This part sits in the middle of a small wheel gearbox for a teaching robot. Its axis is z, and z = 0 is the face on the chassis side.

- It turns at 800 rpm on a 2 mm steel pin, which itself turns at 200 rpm the same way.
- It is driven at a quarter of the speed of a nylon pinion: 9 teeth, module 0.5, 20°, shift +0.4, from z = -2.1 to 2.2.
- It drives a nylon gear at half its own speed: 30 teeth, same module, shift -0.2, from z = 4.3 to 5.9. That gear slides into mesh from +z.
- Both mates turn on one axis, 11.17 mm away.
- It carries 0.0195 N·m at stall.
- Faces that turn with the pin lie at z = -0.2 and z = 6.4, and the housing leaves a radius of 10 mm.
- The gearbox is greased and used indoors. 12,000 are needed a year.

Both mates are nylon, so this gear is acetal, which gives each mesh two different plastics. Moulding makes both sets of teeth in one piece.

The ratios fix 36 and 15 teeth. The large gear has a shift of -0.4 and the small one +0.2, opposite to their mates, so both pairs suit the same axis distance. The large gear's tips reach 9.3 mm, inside the housing's 10.

The small teeth are loaded most: 0.0195 / 0.00375 = 5.2 N. Over the 1.6 mm shared face, with a Lewis factor of 0.3, that is about 22 MPa. The large gear's 2 mm face lies wholly within its pinion's length.

The gear is 6.2 mm long and has 0.2 mm free at each end. Its 2.1 mm bore leaves 0.1 mm of play on the pin. The small teeth are chamfered at the top, where the next gear slides in.

The model, in CadQuery:

```python
"""Second gear."""

import math
import cadquery as cq

LEAD_IN = 0.3  # chamfer on bores, shaft ends and teeth that slide into mesh
PIN_D = 2
PIN_PLAY = 0.1
MODULE, PRESSURE_ANGLE, BACKLASH = 0.5, 20, 0.1
PINION_TEETH = 9
SECOND_TEETH = 36
SMALL_TEETH = 15
PINION_SHIFT, SMALL_SHIFT = 0.4, 0.2
ADDENDUM, PINION_ADDENDUM = 1, 0.9  # in modules; the nine-tooth pinions are topped to keep a land
END_PLAY = 0.2
SECOND_Z = 8.4
OUTPUT_Z = 14.8
WHEEL_FACE = 2


def polar(radius, angle):
    return radius * math.cos(angle), radius * math.sin(angle)


def mouth(diameter, inward=1):
    """The lead-in of a round bore that starts on z = 0 and runs up (1) or down (-1)."""
    return (
        cq.Workplane("XZ")
        .polyline([(0, 0), (diameter / 2 + LEAD_IN, 0), (diameter / 2, inward * LEAD_IN), (0, inward * LEAD_IN)])
        .close()
        .revolve(360, (0, 0, 0), (0, 1, 0))
    )


def tip_radius(count, shift):
    return MODULE * (count / 2 + shift + (PINION_ADDENDUM if count == PINION_TEETH else ADDENDUM))


def teeth(count, shift, z=0, gap_first=False):
    """Involute teeth at height z, with a tooth (or a gap) on +x."""
    angle = math.radians(PRESSURE_ANGLE)
    pitch = MODULE * count / 2
    base, root, tip = pitch * math.cos(angle), pitch - MODULE * (1.25 - shift), tip_radius(count, shift)

    def half_tooth(radius):
        roll = math.acos(min(base / radius, 1))
        return (math.pi / 2 + 2 * shift * math.tan(angle)) / count - BACKLASH / (4 * pitch) + math.tan(angle) - angle - math.tan(roll) + roll

    flank = [(r, half_tooth(r)) for r in (root, (root + tip) / 2, tip)]
    step = 2 * math.pi / count
    outline = cq.Workplane("XY", origin=(0, 0, z))
    for k in range(count):
        at = (k + gap_first / 2) * step
        rising, falling = [polar(r, at - a) for r, a in flank], [polar(r, at + a) for r, a in flank[::-1]]
        outline = outline.lineTo(*rising[0]) if k else outline.moveTo(*rising[0])
        outline = outline.threePointArc(*rising[1:]).lineTo(*falling[0]).threePointArc(*falling[1:])
    return outline.close()


def small_teeth(z, top):
    """The pinion of a compound gear; its teeth are chamfered at the top, where the next wheel slides in."""
    return (
        cq.Workplane("XY", origin=(0, 0, z))
        .circle(tip_radius(SMALL_TEETH, SMALL_SHIFT) + 0.1)
        .extrude(top - z)
        .faces(">Z")
        .edges()
        .chamfer(LEAD_IN + 0.1)
        .intersect(teeth(SMALL_TEETH, SMALL_SHIFT, z).extrude(top - z))
    )


gear = (
    teeth(SECOND_TEETH, -PINION_SHIFT, gap_first=True)
    .extrude(WHEEL_FACE)
    .union(small_teeth(WHEEL_FACE, OUTPUT_Z - END_PLAY - SECOND_Z))
    .faces(">Z")
    .workplane(origin=(0, 0, 0))
    .hole(PIN_D + PIN_PLAY)
    .cut(mouth(PIN_D + PIN_PLAY))
)

result = gear
```
